This piece closes the front of a small wind turbine's generator and carries its shaft. Positions are in mm ahead of the body's rim.

- Body: 147 across; recess 142 wide and 4.5 deep, holding an O-ring 136 × 2. Four M6 screws on a 130 circle, inside the O-ring, with sealing washers 10 across and 1 thick under their heads.
- Two shaft bearings, 17 × 40 × 12, at 5 to 17 and 33 to 45, with a 1.5 high wave washer ahead.
- Stator: 136 across, front at 16; it must not creep forward. Its end turns reach 33, between radii 45 and 58, and draw in to 57 from 30 on.
- Magnet rotor: front at 16, with a recess 56 across that runs to 2 behind the rim. Air gap to the stator 0.7.
- Wind rotor: back at 45 outside radius 30, at 50 inside; a 23 wide ring runs through to the front bearing.
- Loads: 430 N rearward; an estimated 25 N m when the head swings.
- IP54 in rain; condensate must drain.
- 20,000 a year.

An even 0.7 mm air gap depends on how truly the bearings sit to the body. Both therefore share one 40.03 mm bore, turned in the same chucking as the lip that centres the cover. The lip is 3 mm long and leaves 1.5 mm for the 2 mm O-ring, a squeeze of a quarter.

Die casting in A380 gives the 3 mm front wall, bosses and ribs in one shot, and 20,000 a year pay for the die.

The bearing boss reaches back into the magnet rotor's recess with about 3 mm to spare all round, so the rear bearing adds no length. Eight ribs, 2.5 mm thick, tie the boss to the front wall against the 25 N m. A circlip groove behind the rear bearing backs it against the rearward thrust.

The four screw bosses end 0.6 mm ahead of the stator and keep it from creeping out. At the bottom, a 2 mm hole and an M5 thread for a porous plug let condensate out.

CAD program (build123d, mm):

```python
"""Front cover. Z runs aft from the body's rim, the seam, and X up; the constants in _X run aft too, with that rim at SEAM_X."""

import math
from build123d import *

FIRST_SCREW = 45  # the screws stand astride the centre lines
EDGE = 0.5  # chamfer on turned edges
DRILL_POINT = 118
CAST_STOCK, BORE_STOCK, CAST_BLEND = 0.5, 0.3, 1  # on the die castings' machined faces, at the mouths of their bores, and in their inside corners
CAST_DRAFT = 1.5
MOULD_DRAFT = 1
TOOL_R = 0.4  # what a finishing tool leaves in a corner
OVERRUN = 10  # how far the shapes that trim the gussets and cut the drain reach on
DRAIN_THREAD = 5
GROOVE_PLAY = 0.1
SEAM_X, BODY_R, SEAM_R, SEAM_CHAMFER = -63, 73.5, 73.8, 1.5
RIB_SECTION = [(0.49, 0), (0.35, 0.23), (0.2, 0.58), (0.07, 0.92)]  # each flank is hollow: share of the spacing, share of the height
RIB_LEVELS, RIB_SUNK = (-1, 0, 1), 0.3
COVER_RIB_ROWS = [(-92, 19.5, -0.1), (-78, 19.5, 1), (SEAM_X + CAST_STOCK, 19.5, 1.4)]  # the ribs cross the seam and run out on the cover
STATOR_X = -79
CARRIER_RECESS = 18
LAMINATION = 0.5
COVER_X, COVER_FRONT_R, COVER_CROWN, COVER_CORNER = -103, 69, 220, 4  # its front lies behind the blades and clears the end turns
COVER_WALL, COVER_BORE = 3, 136.6
COVER_RIBS, COVER_RIB_R, COVER_RIB_T, COVER_RIB_TOE, COVER_INSIDE_R = 8, 48, 2.5, 2, (66.8, 67.9)
COVER_BOSS_R, COVER_BOSS_FLOOR, COVER_BOSS_STEP = (8, 7.7, 6.2, 5.5), 2.5, 2.5  # a screw's boss steps in behind its head's recess
COVER_PIN_R = (5.8, 5.4, 3, 2.4)  # the cored recess and hole, each at its mouth and its end
COVER_STOP_X = STATOR_X - LAMINATION - GROOVE_PLAY  # the screw bosses keep the stator in, and clear a stack that is one sheet too high
LIP_D, LIP_H, LIP_PLAY = 142, 3, 0.06
COVER_PCD, COVER_SCREWS, COVER_SCREW_X, LUG_PCD, LUG_R = 130, 4, -96, 132, (7.5, 8.5)
SHAFT_BEARING = (17, 24.4, 40, 12, 32.8, 0.6)  # ISO 15, 6203-2RSL, on k5: bore, inner ring, outside, width, seal, corner
BEARING_SEAT_D = SHAFT_BEARING[2] + 0.03  # G7; the outer rings are bonded in
SHAFT_BEARING_X = (-108, -80)
COLLAR_X = SHAFT_BEARING_X[1] + SHAFT_BEARING[3]
NOSE_BOSS_D, NOSE_BOSS_X, NOSE_BORE, NOSE_BLEND, NOSE_DRAFT = 49, (-112, -63.5), 24, 1.5, 2.5
WEEP_D, WEEP_X = 2, -108.3  # drains the wave washer's room, ahead of the front bearing
COVER_DRAIN_X, COVER_DRAIN_R = -83, 71.7  # ahead of the stator
WAVE = (33, 39, 0.4, 1.5)
WAVE_X = SHAFT_BEARING_X[0] - WAVE[3]
COVER_CLIP = (34.7, 42.5, 1.75)  # DIN 472 40: inside, groove, thickness
BOLT_HOLE = 6.6
POCKET_DRAFT = 3
COVER_DRAIN = Location((-COVER_DRAIN_R, 0, COVER_DRAIN_X - SEAM_X), (0, 90, 0))  # its plug's face, seen from the cover
UP = (Align.CENTER, Align.CENTER, Align.MIN)


def tan(degrees):
    return math.tan(math.radians(degrees))


def across(x):
    """The plane square to the shaft at x: its X points up, its Z aft."""
    return Plane((x, 0, 0), x_dir=(0, 0, 1), z_dir=(1, 0, 0))


def row_at(rows, x):
    """The row at x, on smooth curves through the given rows that never overshoot them."""
    rates = [[(v - u) / (b[0] - a[0]) for u, v in zip(a, b)] for a, b in zip(rows, rows[1:])]
    slopes = [rates[0], *([2 * p * q / (p + q) if p * q > 0 else 0 for p, q in zip(a, b)] for a, b in zip(rates, rates[1:])), rates[-1]]
    k = sum(row[0] < x for row in rows[1:-1])
    h = rows[k + 1][0] - rows[k][0]
    t = (x - rows[k][0]) / h
    return [(1 + 2 * t) * (1 - t) ** 2 * a + t * (1 - t) ** 2 * h * p + t * t * (3 - 2 * t) * b + t * t * (t - 1) * h * q
            for a, b, p, q in zip(rows[k], rows[k + 1], slopes[k], slopes[k + 1])]


def even(rows, count):
    return [row_at(rows, rows[0][0] + (rows[-1][0] - rows[0][0]) * k / (count - 1)) for k in range(count)]


def turned(points, mode=Mode.ADD):
    """Revolves an outline of (radius, z) or (radius, z, corner radius) about Z, in the part that is being built."""
    face = Face(Wire.make_polygon([(r, 0, z) for r, z, *_ in points]))
    for r, z, radius in (p for p in points if len(p) > 2):
        face = face.fillet_2d(radius, face.vertices().sort_by_distance((r, 0, z))[:1])
    return revolve(face, Axis.Z, mode=mode)


def round_solid(outline):
    with BuildPart() as part:
        turned(outline)
    return part.part


def drilled(d, depth):
    """The outline of a blind hole from z = 0, with the drill's point."""
    return [(0, 0), (d / 2, 0), (d / 2, depth), (0, depth + d / 2 / tan(DRILL_POINT / 2))]


def rib(outline, crest):
    """A radial rib from an outline of (radius, z): drafted, and crest thick at its aft end."""
    heights = [z for _, z in outline]
    with BuildPart() as part:
        extrude(Face(Wire.make_polygon([(r, 0, z) for r, z in outline])), 2 * crest, both=True)
        with BuildSketch(Plane.XY.offset(max(heights) + 1)):
            Rectangle(2 * (max(outline)[0] + OVERRUN), crest)
        extrude(amount=min(heights) - max(heights) - 2, taper=-MOULD_DRAFT, mode=Mode.INTERSECT)
    return part.part


def on_skin(skin_rows, x, z, height):
    """A point at a height over the side of the cover."""
    _, half, bottom, top = row_at(skin_rows, x)
    rise = (2 * z - top - bottom) / (top - bottom)
    skin = Vector(x, half * math.sqrt(1 - rise ** 2), z)
    return skin + Vector(0, skin.Y / half ** 2, 2 * rise / (top - bottom)).normalized() * height


def cooling_ribs(skin_rows, rib_rows):
    """Three crested ribs on each side, which fade into the skin."""
    shape, ribs = [*[(-u, v) for u, v in RIB_SECTION], (0, 1), *RIB_SECTION[::-1]], []
    for level in RIB_LEVELS:
        sections = []
        for x, spacing, height in rib_rows:
            crest = [on_skin(skin_rows, x, (level + u) * spacing, v * (height + RIB_SUNK) - RIB_SUNK) for u, v in shape]
            sections.append(Wire([Edge.make_spline(crest, parameters=[u for u, _ in shape]), Edge.make_line(crest[-1], crest[0])]))
        ribs.append(Solid.make_loft(sections))
    return ribs + [solid.mirror(Plane.XZ) for solid in ribs]


def cover_room():
    """What the core leaves hollow round the bearing boss, its gussets and the screws' bosses."""
    floor, sink, stop, boss_back = (x - SEAM_X for x in (COVER_X + COVER_WALL, COVER_SCREW_X, COVER_STOP_X + CAST_STOCK, NOSE_BOSS_X[1]))
    boss, top, buried, step = NOSE_BOSS_D / 2, LIP_H + CAST_STOCK, floor - CAST_BLEND, sink + COVER_BOSS_FLOOR
    foot, shoulder, neck, end = COVER_BOSS_R
    gusset = rib([(boss - CAST_BLEND, buried), (COVER_RIB_R, buried), (COVER_RIB_R - EDGE / 2, floor + COVER_RIB_TOE), (boss - CAST_BLEND, boss_back - CARRIER_RECESS - COVER_WALL)], COVER_RIB_T)
    screw_boss = round_solid([(0, buried), (foot, buried), (shoulder, step, COVER_BOSS_STEP), (neck, step + COVER_BOSS_STEP, COVER_BOSS_STEP), (end, stop), (0, stop)])
    with BuildPart() as part:
        turned([(boss, boss_back), (boss + (boss_back - floor) * tan(CAST_DRAFT), floor), (COVER_INSIDE_R[0], floor), (COVER_INSIDE_R[1], top), (0, top), (0, boss_back)])
        with PolarLocations((COVER_PCD + LUG_PCD) / 4, COVER_SCREWS, FIRST_SCREW):
            add(screw_boss, mode=Mode.SUBTRACT)
        with PolarLocations(0, COVER_RIBS):
            add(gusset, mode=Mode.SUBTRACT)
        walls = part.faces().filter_by(GeomType.CONE).sort_by(SortBy.AREA)[-2:]
        corners = [edge for edge in walls.edges() if edge.geom_type not in (GeomType.CIRCLE, GeomType.LINE)]
        fillet([*part.faces().group_by(Axis.Z)[0].edges(), *corners], CAST_BLEND)
    return part.part


def cover_casting():
    """The front cover as cast, with stock on its rim and in its cored bores. Z runs aft from the seam."""
    front, sink, stop, boss_front, boss_back = (x - SEAM_X for x in (COVER_X, COVER_SCREW_X, COVER_STOP_X + CAST_STOCK, *NOSE_BOSS_X))
    boss, lip, top, spring = NOSE_BOSS_D / 2, LIP_D / 2 + CAST_STOCK, LIP_H + CAST_STOCK, WAVE_X - SEAM_X + CAST_STOCK
    core, nose, boss_tip = SHAFT_BEARING[2] / 2 - BORE_STOCK, NOSE_BORE / 2 - CAST_STOCK, boss - (front - boss_front) * tan(NOSE_DRAFT)
    mouth, seat, hole, end = COVER_PIN_R
    pin = round_solid([(0, front), (mouth, front), (seat, sink, EDGE), (hole, sink, BORE_STOCK), (end, stop), (0, stop)])
    crown, room = RadiusArc((COVER_FRONT_R, front), (BODY_R, CAST_STOCK), -COVER_CROWN), cover_room()
    ribs = cooling_ribs([(SEAM_X + z, r, -r, r) for r, z, _ in (crown @ (k / 8) for k in range(9))], even(COVER_RIB_ROWS, 5))
    with BuildPart() as part:
        with BuildSketch(Plane.XZ) as cup:
            with BuildLine():
                add(crown)
                Polyline((BODY_R, CAST_STOCK), (lip + LIP_H * tan(POCKET_DRAFT), CAST_STOCK), (lip, top), (0, top), (0, boss_front), (boss_tip, boss_front),
                         (boss, front), (COVER_FRONT_R, front))
            make_face()
            for r, z, radius in ((COVER_FRONT_R, front, COVER_CORNER), (boss, front, NOSE_BLEND), (boss_tip, boss_front, NOSE_BLEND)):
                fillet(cup.vertices().sort_by_distance((r, z, 0))[0], radius)
        revolve(axis=Axis.Z)
        with Locations((0, 0, front)), PolarLocations(LUG_PCD / 2, COVER_SCREWS, FIRST_SCREW):
            Cone(*LUG_R, CAST_STOCK - front, align=UP)
        with Locations(across(SEAM_X).location.inverse()):
            add(ribs)
        add(room, mode=Mode.SUBTRACT)
        turned([(0, boss_front), (nose - BORE_STOCK, boss_front), (nose, spring), (core - (boss_back - spring) * tan(CAST_DRAFT), spring, CAST_BLEND),
                (core, boss_back), (0, boss_back)], Mode.SUBTRACT)
        with PolarLocations(COVER_PCD / 2, COVER_SCREWS, FIRST_SCREW):
            add(pin, mode=Mode.SUBTRACT)
    return part.part


casting, stop, (boss_front, boss_back) = cover_casting(), COVER_STOP_X - SEAM_X, (x - SEAM_X for x in NOSE_BOSS_X)
lip, bore, spring, clear = (LIP_D - LIP_PLAY) / 2, BEARING_SEAT_D / 2, WAVE_X - SEAM_X, LIP_H + 1
weep = round_solid(drilled(WEEP_D, NOSE_BOSS_D / 2 - bore))
with BuildPart() as part:
    add(casting)
    turned([(COVER_RIB_R, stop), (COVER_BORE / 2, stop, TOOL_R), (COVER_BORE / 2, LIP_H), (lip - EDGE, LIP_H), (lip, LIP_H - EDGE), (lip, 0, TOOL_R),
            (SEAM_R - SEAM_CHAMFER, 0), (SEAM_R, -SEAM_CHAMFER), (BODY_R + 2, -SEAM_CHAMFER), (BODY_R + 2, clear), (COVER_RIB_R, clear)], Mode.SUBTRACT)
    turned([(0, boss_front), (NOSE_BORE / 2, boss_front), (NOSE_BORE / 2, spring), (bore, spring, TOOL_R), (bore, boss_back - 2 * EDGE),
            (bore + EDGE, boss_back), (0, boss_back)], Mode.SUBTRACT)
    with Locations((0, 0, COLLAR_X - SEAM_X)):  # DIN 472 groove
        Cylinder(COVER_CLIP[1] / 2, COVER_CLIP[2] + GROOVE_PLAY, align=UP, mode=Mode.SUBTRACT)
    with PolarLocations(COVER_PCD / 2, COVER_SCREWS, FIRST_SCREW):
        Hole(BOLT_HOLE / 2, SEAM_X - COVER_X)
    with Locations(Location((-NOSE_BOSS_D / 2, 0, WEEP_X - SEAM_X), (0, 90, 0))):
        add(weep, mode=Mode.SUBTRACT)
    with Locations(COVER_DRAIN):
        Hole(DRAIN_THREAD / 2, OVERRUN)

result = part.part
```
